In a drone's motor, a shaft turns in two ball bearings inside a fixed hub. This part holds the inner rings apart while one screw clamps the whole stack.

Interfaces, all on the shaft's axis:

- The facing sides of the inner rings are 36.9 mm apart.
- The rings have a 12 mm bore, and their flat faces reach 15.8 mm diameter. Seals begin at 16.3 mm and must not be touched.
- The shaft is 12.005 mm, with a 0.5 mm lead-in chamfer.
- The hub's bore between the bearings is 21 mm and stands still.

The part is dropped in before the upper bearing. The shaft then enters blind from above and must find its way through. Clamping force is up to 4 kN, speed up to 3,700 rpm. The yearly need is 1,600.

Clamping sets the section and blind assembly sets the shape. I turn it from 6061 bar, which gives both end faces square to the bore.

The tube is 15.5 mm outside, just inside the rings' 15.8 mm faces, so it clears the seals. The bore is 12.2 mm, a free fit on the shaft. That leaves 72 mm² of metal, and 4,000 / 72 = 56 MPa, far under the yield of 276.

A plain tube could lie 2.75 mm off centre in the hub, and the shaft would land on its end. A band 20.4 mm across and 3 mm long at mid-length limits this to 0.3 mm, which the shaft's chamfer picks up. Once the shaft is in, the spacer can shift only 0.1 mm, so the band runs at least 0.2 mm clear of the hub.

The part in FreeCAD (millimetres):

```python
"""Bearing spacer."""

import FreeCAD as App
import Part
from FreeCAD import Vector

BASE_Z = 27
HUB_BORE = 21
HUB_TOP = 79
BEARING_W = 6
CIRCLIP_SLOT = 1.3
CIRCLIP_LAND = 1.8
LOW_BEARING, TOP_BEARING = BASE_Z + CIRCLIP_LAND + CIRCLIP_SLOT, HUB_TOP - BEARING_W  # the lower takes the thrust both ways; the upper floats on a wave washer
BELL_BOSS = 15.5
SPACER_BORE, SPACER_L = 12.2, TOP_BEARING - LOW_BEARING - BEARING_W
SPACER_BAND, SPACER_BAND_L = HUB_BORE - 0.6, 3  # centres it in the hub while the shaft goes in

spacer = Part.makeCylinder(BELL_BOSS / 2, SPACER_L)
band = Part.makeCylinder(SPACER_BAND / 2, SPACER_BAND_L, Vector(0, 0, (SPACER_L - SPACER_BAND_L) / 2))
spacer = spacer.fuse(band).removeSplitter()
spacer = spacer.cut(Part.makeCylinder(SPACER_BORE / 2, SPACER_L + 2, Vector(0, 0, -1)))

result = spacer
Part.show(result)
```
